- Upper half of a hollow drone arm; holds one motor and hides its wires.
- Datum: rotor axis at the joint with the lower half; x toward the body, y toward the tail, mm and degrees from x.
- Motor: base 13.4 across, underside at z = 5, bell 14; three M1.4 screws from below on a 6.6 circle at 60, 180 and 300°; notch 1.2 wide from radius 5.7 at -100°. Its plug, 8.6 x 1.4, passes down on the body side.
- Bumper: hub under the motor; two keys enter from below to z = 6.7, at 162 to 190° and 224 to 248°.
- Posts from below, 3.4 thick, with 1.4 screws from above: (10.6, 2.7), up to z = 0.9, and (36.5, 2.2), up to z = 0.8, short so that its screw draws the arm down.
- Body frame at z = 9.4: peg 3.2 x 2.5 at (36.5, 2.2), screw at (39.9, -0.4).
- Tail light: LED at (22.5, -1.5, -2), shown toward the nose side through 0.5 film.
- Blades sweep above z = 16.4.
- Landing: 12 N up at the rotor axis.
- 50,000 yearly.

Motor, bumper and body all meet in this shell, so it is moulded in ABS, open below, and painted. The sides are 1.1 mm thick and the roof 1.0 mm.

The pod is 18 mm across with a well of about 15.7 mm, which leaves the 14 mm bell some 0.8 mm to turn in. Three ribs on the seat centre the motor base with 0.05 mm to spare, and a fourth enters its notch, which sets its angle. A slot 9 x 1.8 mm passes the plug. Gaps in the pod wall take the bumper's keys, which lock it against turning.

The root's screw well does two jobs: the screw goes down it first, then the frame's peg fills its mouth and holds the root sideways.

A raised fairing climbs to nearly 13 mm above the joint and stays over 3 mm below the blades. Its nose-side slope is set back 0.5 mm so that the film lies flush, and a 5.5 x 1.6 mm slot behind it lets the light out.

CAD program (FreeCAD, mm):

```python
"""Rear left upper arm. z = 0 lies on the rotor axis, 26 below the joint with the lower half. The right arm is built first, then mirrored."""

import math
import FreeCAD as App
import Part
from FreeCAD import Vector

SIDES = (1, -1)
WALL = 1.0
DRAFT = math.tan(math.radians(0.7))
PLAY, LEAD_IN = 0.1, 0.3
PILOT_D = 1.1
CLEAR_D = 1.6
WELL_D = 3.2
POST_D = 3.4
BOSS_D = 5.4
SEAT_DEPTH = 0.9
RIM = [(0, -52), (10, -51.4), (17.5, -48.8), (22, -42), (24.1, -30), (24.6, -15), (24.2, 0), (24, 20), (23.4, 40), (20.5, 51.5), (13, 55.3), (0, 56)]
ROTOR_X, ROTOR_Y = 50, 48
ANGLE, HALF, SIDE_WALL, END = 220, 5.8, 1.1, 42
POST, TIE = (20.6, 26.2), (19.7, 22)
SEAM_Z = 26
POD_Z = 34
ROOT_Z = 35.4
ROOT_X = 17.3
TIE_Z = 30.8
POD_R, WELL_R, SEAT_Z, POD_BLEND = 9, 7.9, 31, 3
FAIRING_END_X, FAIRING_TOP, FAIRING_SLOPE = 27.5, [(8, 37.2), (31, 38.9)], 52  # top: (along the arm, z)
WINDOW_T = 0.5
ARM_SCREW = (10.6, -2.7)
LEAD_SLOT = (4.6, 6.4, 9)
KEY_Z = 32.7
GUARD_KEYS = [(-28, -4), (30, 58)]
MOTOR_BASE = (13.4, 1.8)
MOTOR_PCD = 6.6
PILOT_RIBS, KEY_RIB, KEY_R, RIB_W = (75, 228, 310), 100, 5.8, 1.1  # in the pod, three ribs centre the base and a lower one enters its notch

ORIGIN, UP = Vector(0, 0, 0), Vector(0, 0, 1)
MIDDLE = (0, 0)
ARM_PLACE = App.Placement(Vector(ROTOR_X, ROTOR_Y, 0), App.Rotation(UP, ANGLE))


def polar(r, degrees, about=(0, 0)):
    return about[0] + r * math.cos(math.radians(degrees)), about[1] + r * math.sin(math.radians(degrees))


def rect(x0, y0, x1, y1, r=0):
    return [(x0, y0, r), (x1, y0, r), (x1, y1, r), (x0, y1, r)]


def sector(first, last, r=20, about=(0, 0)):
    """A wedge from one angle round to another, reaching well past r."""
    return [about] + [polar(1.3 * r, first + (last - first) * k / 3, about) for k in range(4)]


def corner(before, at, after, r):
    """Start, middle and end of the arc of radius r that rounds a corner."""
    u, v = (before - at).normalize(), (after - at).normalize()
    half = math.acos(max(-1, min(1, u.dot(v)))) / 2
    return at + u * (r / math.tan(half)), at + (u + v).normalize() * (r / math.sin(half) - r), at + v * (r / math.tan(half))


def ring(items):
    """Each item with its neighbours."""
    return list(zip(items[-1:] + items[:-1], items, items[1:] + items[:1]))


def shape(points, z=0, inset=0):
    """A wire through corners (x, y) or (x, y, radius), drawn in by inset."""
    p = [Vector(q[0], q[1], z) for q in points]
    up = Vector(0, 0, math.copysign(1, sum(b.cross(c).z for _, b, c in ring(p))))
    moved = []
    for a, b, c in ring(p):
        m, n = up.cross(b - a).normalize(), up.cross(c - b).normalize()
        moved.append(b + (m + n) * (inset / (1 + m.dot(n))))
    arcs = [corner(*three, q[2]) if len(q) > 2 and q[2] else (three[1],) for three, q in zip(ring(moved), points)]
    edges = []
    for arc, following in zip(arcs, arcs[1:] + arcs[:1]):
        if len(arc) > 1:
            edges.append(Part.Arc(*arc).toShape())
        edges.append(Part.LineSegment(arc[-1], following[0]).toShape())
    return Part.Wire(edges)


def outline(half, z, inset=0):
    """A smooth face, symmetric about x = 0, through a half outline."""
    points, run = [Vector(x, y, z) for x, y in half + [(-x, y) for x, y in half[-2:0:-1]]], [0.0]
    for a, b in zip(points, points[1:] + points[:1]):
        run.append(run[-1] + (b - a).Length)
    curve = Part.BSplineCurve()
    curve.interpolate(Points=points, PeriodicFlag=True, Parameters=run)
    guide = curve.toShape()
    ways = [guide.tangentAt(s) for s in run[:-1]]
    points = [p + Vector(-w.y, w.x, 0).normalize() * inset for p, w in zip(points, ways)]
    curve = Part.BSplineCurve()
    curve.interpolate(Points=points, PeriodicFlag=True, Parameters=run)
    n = len(points)
    marks = [0, 4, len(half) - 4, len(half) - 1, n - len(half) + 4, n - 4, n]
    edges = []
    for a, b in zip(marks, marks[1:]):
        piece = curve.copy()
        piece.segment(run[a], run[b])
        edges.append(piece.toShape())
    return Part.Face(Part.Wire(edges))


def stack(points, rows):
    """One outline lofted through rows (z, inset)."""
    return Part.makeLoft([shape(points, z, inset) for z, inset in rows], True, True)


def pad(points, z0, z1, inset=0, draft=DRAFT):
    """An outline extruded from z0 to z1, narrowing by its draft."""
    if draft:
        return stack(points, [(z0, inset), (z1, inset + draft * abs(z1 - z0))])
    return Part.Face(shape(points, z0, inset)).extrude(Vector(0, 0, z1 - z0))


def turn(profile, place=MIDDLE):
    """A profile (r, z) revolved about an upright axis."""
    x, y = place
    points = [Vector(x + r, y, z) for r, z in profile]
    return Part.Face(Part.makePolygon(points + points[:1])).revolve(Vector(x, y, 0), UP, 360)


def boss(place, d, z0, z1, seam=0):
    """A round boss of diameter d at z0, narrowing toward z1; seam: the direction in which its surface closes."""
    solid = turn([(0, z0), (d / 2, z0), (d / 2 - DRAFT * abs(z1 - z0), z1), (0, z1)], place)
    return solid.rotated(Vector(place[0], place[1], 0), UP, seam) if seam else solid


def hole(places, d, z0, z1, draft=0, lead=0):
    """Holes from z0 to z1, with a lead-in at z0."""
    down = math.copysign(lead, z1 - z0)
    profile = [(0, z0), (d / 2 + lead, z0)]
    if lead:
        profile.append((d / 2, z0 + down))
    profile += [(d / 2 - draft * abs(z1 - z0), z1), (0, z1)]
    return [turn(profile, place) for place in places]


def on_craft(x, y):
    """A point of the arm's frame, in the craft's."""
    p = ARM_PLACE.multVec(Vector(x, y, 0))
    return p.x, p.y


def on_arm(x, y):
    """A point of the craft's frame, in the right arm's."""
    p = ARM_PLACE.inverse().multVec(Vector(x, y, 0))
    return p.x, p.y


def arm_plan(more=0):
    """The right arm seen from above, its open root longer by more."""
    end, (cos, sin) = END + more, polar(1, ANGLE)
    inner = (end, (ROTOR_X + end * cos - ROOT_X) / sin)
    return [(0, HALF), (end, HALF), inner, ((ROOT_X - ROTOR_X - HALF * sin) / cos, -HALF), (0, -HALF)]


def inboard(x):
    """All that lies nearer to the craft's middle than x, seen from above in the arm's frame."""
    return [on_arm(*p[:2]) for p in rect(0, ROTOR_Y - 45, x, ROTOR_Y + 45)]


def root_mouth():
    """Squares off the end of the root's inner wall, beside the opening for the wires."""
    y = on_craft(*arm_plan()[-3])[1]
    return [on_arm(*p[:2]) for p in rect(ROOT_X - 0.5, y + 0.3, ROOT_X + 2, y - 2)]


def fairing_top(x):
    (x0, z0), (x1, z1) = FAIRING_TOP
    return z0 + (z1 - z0) * (x - x0) / (x1 - x0)


def fairing_side(z, inset=0):
    return HALF - 0.3 - (z - POD_Z) / math.tan(math.radians(FAIRING_SLOPE)) - inset / math.sin(math.radians(FAIRING_SLOPE))


def arm_roof(inset):
    """All that lies under the upper arm's top."""
    sections = []
    for x in (3, 37):
        z0, z1 = POD_Z - inset - 0.2, fairing_top(x) - inset
        points = [
            Vector(x, fairing_side(z0, inset + WINDOW_T), z0),
            Vector(x, fairing_side(z1, inset + WINDOW_T), z1),
            Vector(x, -fairing_side(z1, inset), z1),
            Vector(x, -fairing_side(z0, inset), z0),
        ]
        sections.append(Part.makePolygon(points + points[:1]))
    fairing = Part.makeLoft(sections, True, True)
    fairing = fairing.cut(pad(inboard(FAIRING_END_X + inset), POD_Z - 2, 41, draft=-2 * DRAFT))

    slab = pad(rect(-1, -9, 50, 9), SEAM_Z - 3, POD_Z - inset, draft=0)
    hull = outline(RIM, SEAM_Z - 2, 0.15 + inset).transformed(ARM_PLACE.inverse().toMatrix())
    hull = hull.extrude(Vector(0, 0, ROOT_Z - inset - SEAM_Z + 2))
    return slab.fuse(fairing).fuse(hull).removeSplitter()


def arm_bosses(d, z0, z1):
    """The two screw bosses, the outer one tied to the arm's side."""
    x, y = ARM_SCREW
    outer = pad([(x - d / 2, y + d / 2, d / 2 - 0.3), (x + d / 2, y + d / 2, d / 2 - 0.3), (x + d / 2, -9), (x - d / 2, -9)], z0, z1)
    return [outer, boss(on_arm(*POST), d, z0, z1, seam=-60)]


def pod_blends(rows):
    """The fillets between pod and arm, lofted through rows (z, the pod's radius, the arm's inset)."""
    blends = []
    for side in SIDES:
        sections = []
        for z, r, inset in rows:
            r, half = r - 0.03, HALF - inset - 0.03
            x = math.sqrt(r ** 2 - half ** 2)
            foot = polar(2, math.degrees(math.atan2(half, x)) + 90, (x, half))
            points = [foot, (x, half, POD_BLEND), (x + 2, half), (x + 2, half - 0.5), (foot[0] - 1.5, foot[1] - 1.5)]
            sections.append(shape([(p[0], side * p[1], *p[2:]) for p in points], z))
        blends.append(Part.makeLoft(sections, True, True))
    return blends


def upper_room(inset):
    """The hollow of the upper arm, inset from its outside and open below."""
    room = pad(arm_plan(1.4), SEAM_Z - 1, 40, inset * SIDE_WALL / WALL - DRAFT)
    room = room.fuse(pad(root_mouth(), SEAM_Z - 1, 40))
    room = room.common(arm_roof(inset))
    room = room.cut(boss(MIDDLE, 2 * (WELL_R + inset * 1.15), 41, SEAT_Z - inset, seam=180))
    room = room.fuse(boss(MIDDLE, 2 * (POD_R - inset), SEAM_Z - 1, SEAT_Z - inset))
    return room.removeSplitter()


def motor_screws():
    return [polar(MOTOR_PCD / 2, 60 + 120 * k) for k in range(3)]


def motor_rib(angle, r, height):
    """A rib on the motor's seat, from the well's wall in to r, its top ramped as a lead-in."""
    profile = [(r, SEAT_Z - 0.2), (WELL_R + 0.3, SEAT_Z - 0.2), (WELL_R + 0.3, SEAT_Z + height), (r + 0.5, SEAT_Z + height), (r, SEAT_Z + height - 0.5)]
    points = [Vector(x, -RIB_W / 2, z) for x, z in profile]
    rib = Part.Face(Part.makePolygon(points + points[:1])).extrude(Vector(0, RIB_W, 0))
    return rib.rotated(ORIGIN, UP, angle)


def key_notch(key, play):
    """The gap in the pod's wall that one of the guard's keys fills."""
    notch = turn([(WELL_R - 0.2, SEAM_Z - 1), (POD_R + 1.5, SEAM_Z - 1), (POD_R + 1.5, KEY_Z + play), (WELL_R - 0.2, KEY_Z + play)])
    return notch.common(pad(key, SEAM_Z - 1, KEY_Z + 1, -play - 8 * DRAFT))


def upper_arm():
    screws, web = [ARM_SCREW, on_arm(*POST)], SEAM_Z + SEAT_DEPTH
    tie, (x0, x1, width) = on_arm(*TIE), LEAD_SLOT

    room = upper_room(WALL)
    for solid in arm_bosses(BOSS_D + 0.5, 41, SEAM_Z - 1):
        room = room.cut(solid)
    room = room.cut(boss(tie, POST_D + 0.2, 41, TIE_Z, seam=-60))

    upper = stack(arm_plan(), [(SEAM_Z, 0.2), (SEAM_Z + 0.2, 0), (40, 14 * DRAFT)])
    upper = upper.common(arm_roof(0))
    upper = upper.fuse(turn([(0, SEAM_Z), (POD_R - 0.2, SEAM_Z), (POD_R, SEAM_Z + 0.2), (POD_R - PLAY, POD_Z - 0.3), (POD_R - 0.4, POD_Z), (0, POD_Z)]))
    for blend in pod_blends([(SEAM_Z + 0.2, POD_R, 0), (POD_Z - 0.3, POD_R - PLAY, PLAY)]):
        upper = upper.fuse(blend)
    upper = upper.removeSplitter().cut(room)
    upper = upper.cut(hole([MIDDLE], 2 * WELL_R + 0.1, 41, SEAT_Z, DRAFT)[0])

    for angle in PILOT_RIBS:
        upper = upper.fuse(motor_rib(angle, (MOTOR_BASE[0] + PLAY) / 2, MOTOR_BASE[1]))
    upper = upper.fuse(motor_rib(KEY_RIB, KEY_R, 1)).removeSplitter()

    cuts = hole([MIDDLE], 3.4, SEAT_Z, SEAT_Z - WALL)  # room for the shaft's end
    cuts += hole(motor_screws(), CLEAR_D, SEAT_Z, SEAT_Z - WALL)
    cuts.append(pad(rect(x0, -width / 2, x1, width / 2, 0.3), SEAT_Z, SEAT_Z - WALL, draft=0))
    cuts += [key_notch(sector(a - ANGLE, b - ANGLE, 9), PLAY) for a, b in GUARD_KEYS]
    cuts += hole(screws, WELL_D + 0.24, 41, web + WALL, DRAFT)
    cuts += hole(screws, POST_D + 0.05, SEAM_Z, web, lead=LEAD_IN)
    cuts += hole(screws, CLEAR_D, web, web + WALL)
    cuts += hole([tie], PILOT_D + 0.04, ROOT_Z, TIE_Z, DRAFT, lead=0.2)
    cuts.append(pad(rect(19, 2.6, 24.5, 4.2), POD_Z - 2, 41, draft=0))  # the light slot
    for solid in cuts:
        upper = upper.cut(solid)
    return upper.removeSplitter()


piece = upper_arm()

result = piece.mirror(ORIGIN, Vector(0, 1, 0))
Part.show(result)
```
